Under the drone's belly a cargo box slides in and out on two rails, many times a day. I need the rail; one pattern should serve left and right.

Datum: the flat seat under the belly, on the line of fixings. M4 nuts lie above it at -112, 0 and 112 mm along the rail, behind 8 mm steady sleeves. The box brings a hooked runner, 280 mm long, from the inboard side. At the end where the box comes out, a stop on the runner meets the rail's end, 140 mm from the middle fixing, and so sets the box's home position. The runner's lip is 3.5 mm thick, hangs with its underside 16 mm below the seat, and reaches from 8.5 mm inboard of the fixings to 2 mm outboard. Below the lip is a slot 2.5 mm high for whatever carries it. Leg brackets start 27 mm outboard of the fixings.

Box and load weigh 7.2 kg, at up to 2 g. Grit and rain get in. 160 a year.

A runner that hooks in from one side asks for a channel. Stock 6061 channel, 16 wide, 18 high and 2 mm thick, puts its lower flange exactly under the lip and fits the slot with 0.5 mm to spare. Sawing and three drilled positions are all the machining.

Half of 7.2 kg at 2 g is 71 N a rail. With the load at the flange's very edge, 14 mm from the web, that bends 280 mm of flange to 5 MPa; if only 20 mm carried it, to 75. Both are safe.

The screws pass 4.5 mm holes in the upper flange, with 8.5 mm holes below them for head and driver. The heads end up above the runner's path.

The holes are symmetrical end to end, so a rail turned round serves the other side. Hard anodising resists the grit. The length of 280 mm matches the runner.

The model, in build123d:

```python
"""Cargo rail. A channel along y that opens toward +x; its back is on x = 0, the line of fixings on x = 8 and the seat under the belly on z = 9."""

from build123d import *

CLEAR_M4 = 4.5
RAIL_W = 16
RAIL_H = 18
RAIL_WALL = 2
RAIL_LEN = 280
RAIL_SCREW_YS = (-112, 0, 112)
ACCESS_D = 8.5


def slab(x0, x1, y0, y1, z0, z1, mode=Mode.ADD):
    """A block between two corners."""
    with Locations(((x0 + x1) / 2, (y0 + y1) / 2, (z0 + z1) / 2)):
        Box(abs(x1 - x0), abs(y1 - y0), abs(z1 - z0), mode=mode)


def pocket(x0, x1, y0, y1, z0, z1):
    slab(x0, x1, y0, y1, z0, z1, Mode.SUBTRACT)


def bosses(points, d, z0, z1, on=Location(), mode=Mode.ADD):
    """Cylinders from z0 to z1 at points of the plane on."""
    with Locations(*[on * Pos(x, y, (z0 + z1) / 2) for x, y in points]):
        Cylinder(d / 2, abs(z1 - z0), mode=mode)


def holes(points, d, z0, z1, on=Location()):
    bosses(points, d, z0, z1, on, Mode.SUBTRACT)


with BuildPart() as rail:
    slab(0, RAIL_W, -RAIL_LEN / 2, RAIL_LEN / 2, -RAIL_H / 2, RAIL_H / 2)
    pocket(RAIL_WALL, RAIL_W, -RAIL_LEN / 2, RAIL_LEN / 2, RAIL_WALL - RAIL_H / 2, RAIL_H / 2 - RAIL_WALL)
    holes([(RAIL_W / 2, y) for y in RAIL_SCREW_YS], CLEAR_M4, 0, RAIL_H)
    holes([(RAIL_W / 2, y) for y in RAIL_SCREW_YS], ACCESS_D, -RAIL_H, 0)

result = rail.part
```
